- Links the edge of a gripper's centre plate to the outer side of a frame bar below it, against side pushes of about 280 N. One on each side of the gripper.
- Datum: the centre plate's top face (z = 0) and the bar's outer face (y = 0, y outward), at mid-length.
- Centre plate: 12 mm thick, edge at y = −6, M6 threads at x = −42, 0 and 42, y = −29.
- Frame bar: z = −12 to −42, M6 threads 11 mm deep at x ±22, z = −27. Hand levers with 12 mm studs go in there.
- Carriages pass under the bar, with their tops at z = −46.6.
- On top, M8 screw heads, 13 mm across, stand at x ±80, y = −20. Other parts begin at x ±110 and y = −55.
- 120 a year; handled often.

Two faces at a right angle and a light load call for bent sheet. I laser-cut 3 mm 5052-H32, which takes an inside radius of 3 mm without cracking. 6061-T6 would want a larger one.

The thickness also suits the levers: a 12 mm stud less 3 mm of sheet enters the bar by 9 mm, so it clamps before it reaches the end of the 11 mm thread.

The upper leg lies on the centre plate under three M6 screws. The other leg hangs flat against the bar. The bend's inside corner falls in the 6 mm step between plate edge and bar, so the radius doesn't hold the part off either face.

It is 104 mm long, which leaves 10 mm from the outer screws to the ends. The hanging leg stops at z = −44, 2.6 mm above the passing carriages. All holes stay over 20 mm from the bend, so bending doesn't pull them oval. Tumbling takes off the sharp edges.

The model, in FreeCAD:

```python
"""Lever angle. Here the centre plate's top face is at z = -248 and the bar's outer face at y = 117."""

import math
import FreeCAD as App
import Part
from FreeCAD import Vector

X = Vector(1, 0, 0)
Y = Vector(0, 1, 0)
Z = Vector(0, 0, 1)
CLEAR = {4: 4.5, 5: 5.5, 6: 6.6, 8: 9, 10: 11, 12: 13.5, 20: 22}
POST_END = -248
STAR_T = 12
BAR_W = 40
BAR_H = 30
BAR_Y = 97
BAR_TOP = POST_END - STAR_T
ANGLE_L, ANGLE_T, ANGLE_DROP, ANGLE_TOP, ANGLE_SCREW, LEVER_X = 104, 3, 47, 76, (42, 88), 22

ANGLE_SCREWS = [(k * ANGLE_SCREW[0], ANGLE_SCREW[1]) for k in (-1, 0, 1)]
FRAME_W = 2 * BAR_Y + BAR_W
BAR_MID = BAR_TOP - BAR_H / 2


def edge_angle(length, level, start, drop, play=0):
    """Bent sheet that lies on a level and hangs down the frame's +y side."""
    side, top = FRAME_W / 2 + play, level + ANGLE_T
    inner, outer = ANGLE_T, 2 * ANGLE_T
    bend_y, bend_z = side - inner, level - inner

    def point(y, z):
        return Vector(-length / 2, y, z)

    def bend(radius):
        middle = radius * math.sqrt(0.5)
        return Part.Arc(
            point(bend_y, bend_z + radius),
            point(bend_y + middle, bend_z + middle),
            point(bend_y + radius, bend_z),
        ).toShape()

    section = Part.Wire([
        Part.makeLine(point(start, level), point(bend_y, level)),
        bend(inner),
        Part.makeLine(point(side, bend_z), point(side, top - drop)),
        Part.makeLine(point(side, top - drop), point(side + ANGLE_T, top - drop)),
        Part.makeLine(point(side + ANGLE_T, top - drop), point(side + ANGLE_T, bend_z)),
        bend(outer),
        Part.makeLine(point(bend_y, top), point(start, top)),
        Part.makeLine(point(start, top), point(start, level)),
    ])
    return Part.Face(section).extrude(X * length)


angle = edge_angle(ANGLE_L, POST_END, ANGLE_TOP, ANGLE_DROP)
for x, y in ANGLE_SCREWS:
    angle = angle.cut(Part.makeCylinder(CLEAR[6] / 2, ANGLE_T + 2, Vector(x, y, POST_END - 1), Z))
for x in (-LEVER_X, LEVER_X):
    angle = angle.cut(Part.makeCylinder(CLEAR[6] / 2, ANGLE_T + 2, Vector(x, FRAME_W / 2 - 1, BAR_MID), Y))

result = angle
Part.show(result)
```
